- Job: floor of a spray drone's dry wiring body, and lower of two plates that hold six arms. Datum: body centre, nose toward -y.
- Arm saddles, every 60 degrees from +x: four M4 threads at radii 91 and 123, 25 either side of the ray; two tenons 12 x 2.2, 1.8 high, at radius 107, 22.5 either side.
- Four leg sockets: M4 screws at x ±85.8 (y -84, 46) and x ±105.8 (17 either side of those).
- M3 points on the arm rays: radii 55 (board), 70.2 (arm stops), 106 (shell). Five posts at radius 62, 30 to 270 degrees.
- Grommets: 16 mm at (93, -50) and (113, -38), 20 mm at (-106, -43).
- Room: a sixteen-sided shell, 314 x 322, hollow corners at (±127, ±62); keep 6.8 inside it, 8.1 at the nose. A foam gasket shuts the gap to the shell; it is glued to the plate's upper face, on a clear band 5.7 wide along the edge.
- Load: 1.3 kN in plane per arm. Stray water must drain.
- 1,500 a year.

The plate works mainly in its own plane, so thin sheet is enough: 2 mm of 6061-T6. Shared by four M4 screws, 1.3 kN gives 1,300 / (4 x 4 x 2) = 41 MPa of bearing. But the tenons have only 0.1 mm of play at each end, and the screws 0.25 mm all round, so if the joint slips, the tenons bear first: 1,300 / (2 x 2.2 x 1.8) = 164 MPa. The sheet yields at about 275 MPa and holds; the saddles' die-cast tenons yield at about 160 MPa and may settle a little, until the screws bear too.

It is laser-cut, since 1,500 a year don't pay for a stamping die, and then anodised. The outline follows the shell 7 mm inside, with 1.3 mm more at the nose and corners of 3 mm radius.

There are no lightening windows, because this is the floor of a dry room. Screws, tenons and grommets fill every hole except two 8 mm drains, near nose and tail. The tenon slots are 12.2 x 2.6 mm, so all twelve tenons enter together. Two millimetres is too thin for a good M3 thread, so the board, stop and shell points are 4.2 mm holes for pressed-in nuts and standoffs. The posts have their own threads and need only 3.4 mm clearance holes.

The model, in build123d:

```python
"""Bottom plate. The floor of the dry room: screws, tenons and grommets fill all its holes but the two drains. z = 0 on its underside, 28 below the arm axes."""

import math
from build123d import *

ARM_Z = 502  # arm axes above the ground
ARM_ANGLES = range(0, 360, 60)
M3_CLEAR, M4_CLEAR = 3.4, 4.5
CLINCH_HOLE = {3: 4.2, 4: 5.4}
SIDE_PORT_R, END_PORT_R = 157, 162  # the facets that the side arms and the four others pass through
NOSE_Y = 161
FRONT_FACET, REAR_FACET = 52, 32  # how far a front and a rear arm's facet reach toward the side
WAIST = (127, 62)  # the hollow corner between two arms
SIDE_FACET = 29  # half the width of a side arm's facet
NOSE_LINING = 1.3
SHELL_SCREW_R = 106
PLATE_T = 2
BOTTOM_Z = -26
BOTTOM_INSET = 7
DRAINS, DRAIN_D = [(0, -135), (0, 135)], 8  # the shell's floor shields them from the spray
POST_R = 62
POST_ANGLES = range(30, 330, 60)  # the main leads pass where a sixth would stand
HORN_RS = (91, 123)
HORN_Y = 25
WEB_Y, WEB_T = 22.5, 2.2
TENON_L = 12
TENON_PLAY = 0.2
ROOT_R = 72
LIMIT_R = ROOT_R - 1.8  # the M3 screw that stops the tube just past its retaining screw's place
BOARD_SCREW_R = 55
LEAD_WAYS = [(93, -50), (113, -38)]  # plus and minus leave the body beside the battery bay
PUMP_WAY = (-106, -43)  # for the leads and plugs of pump, flow meter and radar
LEAD_GROMMET, PUMP_GROMMET = (16, 8, 20), (20, 15, 25)  # waist, bore, flange; a ring terminal passes the bare hole, and the split grommet then grips its lead
GROMMET_PLAY = 0.1
TRACK, LEAN, LEG_Y, STRUT_PITCH = 560, 21, -19, 130
FOOT_D = 30
SKID_Z = FOOT_D / 2
MOUNT_SCREWS = [(-18, 0), (2, -17), (2, 17)]


def sin(degrees):
    return math.sin(math.radians(degrees))


def cos(degrees):
    return math.cos(math.radians(degrees))


def polar(r, angle, across=0):
    """A point r along the ray at angle, and across to its left."""
    return (r * cos(angle) - across * sin(angle), r * sin(angle) + across * cos(angle))


def on_arms(r, *across):
    return [polar(r, a, y) for a in ARM_ANGLES for y in across or (0,)]


def both_sides(half):
    """Corners of an outline that is symmetric about its second axis."""
    return half + [(-u, v) for u, v in reversed(half)]


def outline(corners, plane=Plane.XY):
    """A polygon on a plane, whichever way round its corners run."""
    turn = sum(a[0] * b[1] - a[1] * b[0] for a, b in zip(corners, corners[1:] + corners[:1]))
    with BuildSketch(plane) as sketch:
        Polygon(*(corners if turn > 0 else corners[::-1]), align=None)
    return sketch.sketch


STRUT_YS = (LEG_Y - STRUT_PITCH / 2, LEG_Y + STRUT_PITCH / 2)
LEG_TOP_S = (ARM_Z + BOTTOM_Z - PLATE_T - SKID_Z) / cos(LEAN)  # where a strut's axis meets the bottom plate
MOUNT_X = TRACK / 2 - LEG_TOP_S * sin(LEAN)
HORNS = [p for r in HORN_RS for p in on_arms(r, -HORN_Y, HORN_Y)]
POSTS = [polar(POST_R, a) for a in POST_ANGLES]
MOUNT_HOLES = [(s * (MOUNT_X + x), y0 + y) for s in (-1, 1) for y0 in STRUT_YS for x, y in MOUNT_SCREWS]


def body_plan(inset=0, z=0, nose=0):
    """The sixteen-sided plan that canopy, shell and plates share; the nose's edge may lie further back."""
    front, rear = ([(SIDE_PORT_R, SIDE_FACET), WAIST, polar(END_PORT_R, 60, -facet), ((END_PORT_R - end * sin(60)) / cos(60), end)] for facet, end in ((FRONT_FACET, NOSE_Y - nose), (REAR_FACET, NOSE_Y)))
    with BuildSketch(Plane.XY.offset(z)) as plan:
        add(outline(both_sides([(x, -y) for x, y in reversed(front)] + rear)))
        if inset:
            offset(amount=-inset, kind=Kind.INTERSECTION)
    return plan.sketch


def tenon_slots():
    with BuildSketch() as slots:
        with Locations(*[Rot(0, 0, a) * Pos(sum(HORN_RS) / 2, s * WEB_Y) for a in ARM_ANGLES for s in (-1, 1)]):
            Rectangle(TENON_L + TENON_PLAY, WEB_T + 2 * TENON_PLAY)
    return slots.sketch


with BuildPart() as plate:
    with BuildSketch() as sketch:
        add(body_plan(BOTTOM_INSET, nose=NOSE_LINING))
        fillet(sketch.vertices(), 3)
        add(tenon_slots(), mode=Mode.SUBTRACT)
        for d, places in (
            (M3_CLEAR, POSTS),
            (M4_CLEAR, HORNS + MOUNT_HOLES),
            (CLINCH_HOLE[3], on_arms(LIMIT_R) + on_arms(SHELL_SCREW_R) + on_arms(BOARD_SCREW_R)),
            (LEAD_GROMMET[0] + GROMMET_PLAY, LEAD_WAYS),
            (PUMP_GROMMET[0] + GROMMET_PLAY, [PUMP_WAY]),
            (DRAIN_D, DRAINS),
        ):
            with Locations(*places):
                Circle(d / 2, mode=Mode.SUBTRACT)
    extrude(amount=PLATE_T)

result = plate.part
```
